A mobile robot's right drive wheel hangs on a sprung trailing arm. Design the arm. Datum: x = 0 its mid-plane, outward positive; y = 0 the wheel axis, front negative; z = 0 the floor.

- Pivot: 10 mm pin at y -105, z 90, through a block 41.6 wide over its bush flanges.
- Axle at z 85: 17 mm round at the outer side; M16 with flats 13 apart at the inner side. Its sleeve and nut bear at x = ±24.5, with a loose spacer between.
- Brake on the outer face: three M4 screws on a 37 mm radius, one straight below the axle.
- Spring of 26 mm presses down at y 42, z 116, round a 10 mm rod.
- Swing: 5.5 degrees each way.
- A plate at z 66 to 70.8 is open from y -38 to 28, and to ±52 under the outer side.
- Loads: 400 N at the tyre, x = 69.5; motor 13 N m; brake 4 N m.
- 200 a year.

The tyre stands 69.5 mm outside the arm's mid-plane, so the main load is twist: 400 N × 69.5 mm = 28 N m. A channel, open below, takes it and lets block and spacer in from underneath. In 3.42 mm S235 the twist gives about 65 MPa, even counted as an open section.

The blank is laser-cut and bent. The pivot is drilled and reamed through both walls after bending, since bent walls wouldn't line up two finished holes. The brake's two upper holes, at z 103.5, end only 3.7 mm below the bend, about one thickness, and bending would pull them oval. So these two are left out of the blank, and drilled and tapped after bending.

The walls stand 42.2 mm apart inside, which passes the 41.6 mm block. The axle's nut clamps them on the spacer. The inner wall has a hole with flats, 13.3 mm apart, which takes the motor's torque. The outer wall has a round hole and reaches down to z 40, because the brake's lowest screw lies at z 48. The inner wall stops at z 67.

The rod passes a slot 19 by 11.5 mm, long in the direction in which the arm swings.

The model, in FreeCAD:

```python
"""Right arm. A channel, open below. The axle's nut clamps both walls on a spacer, and its flats key it in the inner one; the outer one carries the brake."""

import math
import FreeCAD as App
import Part
from FreeCAD import Vector


def ring(radius, count, first=0):
    return [(radius * math.cos(a), radius * math.sin(a)) for a in (math.radians(first + 360 * k / count) for k in range(count))]


ARM_T = 3.42
SIDES = (1, -1)
WHEEL_D = 170
INNER_BEARING = (17, 35, 10)
AXLE_THREAD = 16
AXLE_FLATS = 13
BRAKE_SCREWS = ring(37, 3, -90)
AXLE_Z = WHEEL_D / 2
ARM_W = 49
ARM_TOP = 116
PIVOT_Y = -105
PIVOT_Z = 90
PIVOT_D = 10
ARM_SIDE = [(-119, 77), (-34, 80), (-15, 67), (15, 67), (28, 87), (60, 92)]
ARM_CHEEK = [(-119, 77), (-46, 79), (-11, 40), (11, 40), (46, 90), (60, 92)]      # the outer wall reaches down behind the brake
SPRING_Y = 42
ROD_D = 10
X = Vector(1, 0, 0)


def rounded_bar(width, top, radius):
    """A bar along y from z = 30 up to top, with its two long top edges rounded."""
    bar = Part.makeBox(width, 260, top - 30, Vector(-width / 2, -130, 30))
    edges = [e for e in bar.Edges if e.BoundBox.YLength > 1 and e.CenterOfMass.z > top - 1]
    return bar.makeFillet(radius, edges)


def folded(t, width, top):
    """A strip that is bent into a channel, at an inside radius of one thickness."""
    return rounded_bar(width, top, 2 * t).cut(rounded_bar(width - 2 * t, top - t, t))


def arm_wall(edge, side):
    x = min(0, side * ARM_W)
    corners = edge + [(edge[-1][0], ARM_TOP + 1), (edge[0][0], ARM_TOP + 1)]
    points = [Vector(x, y, z) for y, z in corners]
    wall = Part.Face(Part.makePolygon(points + points[:1])).extrude(X * ARM_W)
    wall = wall.makeFillet(6, [e for e in wall.Edges if e.BoundBox.XLength > 1 and e.CenterOfMass.z < ARM_TOP])
    return wall.cut(Part.makeCylinder(PIVOT_D / 2, ARM_W, Vector(x, PIVOT_Y, PIVOT_Z), X))


outer, inner = [arm_wall(edge, side) for side, edge in zip(SIDES, (ARM_CHEEK, ARM_SIDE))]
arm = folded(ARM_T, ARM_W, ARM_TOP).common(outer.fuse(inner).removeSplitter())

cuts = [Part.makeCylinder(INNER_BEARING[0] / 2 + 0.15, ARM_W, Vector(0, 0, AXLE_Z), X)]
for y, z in BRAKE_SCREWS:
    cuts.append(Part.makeCylinder(2, ARM_W, Vector(0, y, AXLE_Z + z), X))

axle = Part.makeCylinder(AXLE_THREAD / 2 + 0.15, ARM_W, Vector(-ARM_W, 0, AXLE_Z), X)
flats = AXLE_FLATS + 0.3
cuts.append(axle.common(Part.makeBox(ARM_W, flats, 20, Vector(-ARM_W, -flats / 2, AXLE_Z - 10))))

# the spring rod's slot, along y
r = (ROD_D + 1.5) / 2
h = (ROD_D + 9) / 2 - r
z = ARM_TOP - 2 * ARM_T
a = Vector(r, SPRING_Y - h, z)
b = Vector(r, SPRING_Y + h, z)
c = Vector(-r, SPRING_Y + h, z)
d = Vector(-r, SPRING_Y - h, z)
slot = Part.Wire([
    Part.LineSegment(a, b).toShape(),
    Part.Arc(b, Vector(0, SPRING_Y + h + r, z), c).toShape(),
    Part.LineSegment(c, d).toShape(),
    Part.Arc(d, Vector(0, SPRING_Y - h - r, z), a).toShape(),
])
cuts.append(Part.Face(slot).extrude(Vector(0, 0, 3 * ARM_T)))

for tool in cuts:
    arm = arm.cut(tool)

result = arm.removeSplitter()
Part.show(result)
```
